In a quadcopter's nose, a 20 mm wide camera sits between two hard plates that are 22 mm apart. Design the packing for the right-hand side. x runs forward from the frame's middle and heights from the floor, in mm.

- It fills the gap of 1 mm between plate and camera, and should grip the camera without marking it.
- The plate is 2 thick, with two 4 mm holes free for holding this part, at x 48.4 and 59.2, height 21. Nothing should stand out beyond the plate's far face.
- The plate gives backing from x 44 to 62.3 and from height 4 to 24.
- M2 screws pass through: a pivot at x 54, height 16.7, and a lock screw on a 6 radius below it, swinging 45° forward. The plate's openings for them are 2.2 wide; the pivot's is an upright slot, 2.8 long.
- It must stay put while the camera is out.
- 5,000 a year.

Soft contact and a hold without glue both suit TPU, and a mould makes sheet and pegs in one piece.

The sheet is 1 mm thick and covers the whole backed area, 18.3 by 20 mm, with 2.5 mm corners. That spreads the screws' clamp over the side of the camera.

Two round pegs hold it in the plate. They are 4.2 mm across for the 4 mm holes and 2 mm long, so they end flush with the far face. A 1.8 mm bore makes each peg a tube, which squeezes in under a thumb, and a 0.3 mm chamfer starts it.

The pivot hole and the curved slot are 2.4 mm wide, 0.2 more than in the plate, so the soft edge doesn't drag on the screws when the tilt is set.

The pegs stand on one face only and the holes aren't symmetrical, so this piece fits the right side alone.

CAD program (build123d, mm):

```python
"""Right camera liner, lying flat: x runs forward from the frame's middle, y is the height from the floor, z runs from the camera's side out into the plate."""

from build123d import *

STANDING = (Align.CENTER, Align.CENTER, Align.MIN)
PLATE_T = 2
LONG_STANDOFF = 28
M2_CLEAR = 2.2
LEAD_IN = 0.3
PLAY = 0.2  # of moulded trim on a routed edge or round a screw
CAMERA_NOTCH = 62.3
ARCH = 4
PIVOT, PIVOT_L = (54, 16.7), 2.8  # M2 camera screws: pivot, and a lock screw in the curved slot
TILT_R, TILT_SWEEP = 6, 45
PEGS, PEG_D = [(48.4, 21), (59.2, 21)], 4
LINER_T, LINER_CORNER, PEG_BORE = 1, 2.5, 1.8
LINER_REAR = 44
PEG_GRIP = 0.2  # a soft peg is so much larger than its hole; a thumb presses it home


def camera_holes(width):
    """The camera's pivot hole and the curved slot of its lock screw."""
    with BuildSketch(mode=Mode.PRIVATE) as holes:
        with Locations(PIVOT):
            SlotOverall(PIVOT_L, width, rotation=90)
        with BuildLine(mode=Mode.PRIVATE) as swing:
            CenterArc(PIVOT, TILT_R, -90, TILT_SWEEP)
        SlotArc(swing.wire(), width)
    return holes.sketch


def upright(points, z):
    return [Location((x, y, z)) for x, y in points]


with BuildPart() as liner:
    with BuildSketch():
        with Locations(((LINER_REAR + CAMERA_NOTCH) / 2, LONG_STANDOFF / 2)):
            RectangleRounded(CAMERA_NOTCH - LINER_REAR, LONG_STANDOFF - 2 * ARCH, LINER_CORNER)
        add(camera_holes(M2_CLEAR + PLAY), mode=Mode.SUBTRACT)
    extrude(amount=LINER_T)
    with Locations(*upright(PEGS, LINER_T)):
        Cylinder((PEG_D + PEG_GRIP) / 2, PLATE_T, align=STANDING)
    chamfer(liner.edges().group_by(Axis.Z)[-1], LEAD_IN)
    with Locations(*upright(PEGS, LINER_T + PLATE_T)):
        Hole(PEG_BORE / 2, PLATE_T)

result = liner.part
```
